- Seals a keypad's thin steel faceplate to the body behind it, and covers the gap of about 0.8 mm round a key frame set flush in that body.
- Positions are from the key field's centre. The faceplate spans x = ±43.75 and y = -48 to 56, with corner radii of 6.5 mm below and 2 mm above.
- Its twelve 14.2 mm square openings are at 17.5 mm pitch, three across and four down. The key frame's collars, 13.8 mm square, stand up through them.
- Four round pads, 7.8 mm across at the foot and 7.3 mm at the top, at x = ±36.5, y = -26 and 30, hold plate and body 1.3 mm apart.
- Two lens flanges, 7 mm across, lie in the gap at (±34.5, 45.5).
- The plate may bow outward by 0.25 mm at the middle of its top edge.
- Rain and splashes, -30 to +65 °C. 20,000 a year.

The plate is thin and held at only four points, so the seal must push back gently. Soft closed-cell foam does that. At 2 mm free thickness the 1.3 mm gap squeezes it by 35%. Where the plate bows by 0.25 mm the gap is 1.55 mm and 22% is left, so the foam still touches there.

The outline and key openings repeat the plate's, which leaves 3.3 mm webs between keys. These lie on the key frame, and the border bridges the gap round it. The openings clear the frame's collars by 0.2 mm a side. Foam that is out by more only rubs on a collar's side, where nothing clamps it, while openings 0.4 mm larger would thin the webs to 2.9 mm.

Holes of 8.4 mm clear the pads by 0.3 mm a side at the foot and 0.5 mm at the top. Die-cut foam can be out by about 0.4 mm, so it may rub on a pad's sloping side but stays off its top. Holes of 8 mm would clear the top by only 0.3 mm, and foam caught there between pad and plate would upset the gap. The larger holes still leave 3.05 mm of foam to the gasket's edge. Holes of 8.5 mm clear the lens flanges.

It is cut on a steel-rule die, for which webs over 3 mm are safe.

The part in FreeCAD (millimetres):

```python
"""Face gasket. The origin is 13.5 mm above the key field's centre; z runs from the body to the faceplate."""

import FreeCAD as App
import Part
from FreeCAD import Vector

PLATE_W = 87.5
PLATE_LOW = -61.5
PLATE_HIGH = 42.5
PLATE_R_LOW = 6.5
PLATE_R_HIGH = 2
SEAL_T = 2
LENSES = [(x, 32) for x in (-34.5, 34.5)]
LENS_FLANGE_D = 7
KEYS_Y, PITCH, OPENING = -13.5, 17.5, 14.2
KEYS = [((column - 1) * PITCH, (1.5 - row) * PITCH) for row in range(4) for column in range(3)]
STUDS = [(x, y) for x in (-36.5, 36.5) for y in (-26, 30)]


def field(points):
    """Points given from the key field's centre, moved to the program's origin."""
    return [(x, y + KEYS_Y) for x, y in points]


def upright_edges(shape):
    return [e for e in shape.Edges if abs(e.tangentAt(e.FirstParameter).z) > 0.99]


plate = Part.makeBox(PLATE_W, PLATE_HIGH - PLATE_LOW, SEAL_T, Vector(-PLATE_W / 2, PLATE_LOW, 0))
plate = plate.makeFillet(PLATE_R_LOW, [e for e in upright_edges(plate) if e.CenterOfMass.y < PLATE_LOW + 0.01])
plate = plate.makeFillet(PLATE_R_HIGH, [e for e in upright_edges(plate) if e.CenterOfMass.y > PLATE_HIGH - 0.01])

openings = []
for x, y in field(KEYS):
    opening = Part.makeBox(OPENING, OPENING, SEAL_T, Vector(x - OPENING / 2, y - OPENING / 2, 0))
    openings.append(opening.makeFillet(0.6, upright_edges(opening)))

holes = [Part.makeCylinder((LENS_FLANGE_D + 1.5) / 2, SEAL_T, Vector(x, y, 0)) for x, y in LENSES]
holes += [Part.makeCylinder(8.4 / 2, SEAL_T, Vector(x, y, 0)) for x, y in field(STUDS)]  # keeps the foam off the pads' tops

gasket = plate.cut(openings + holes)

result = gasket
Part.show(result)
```
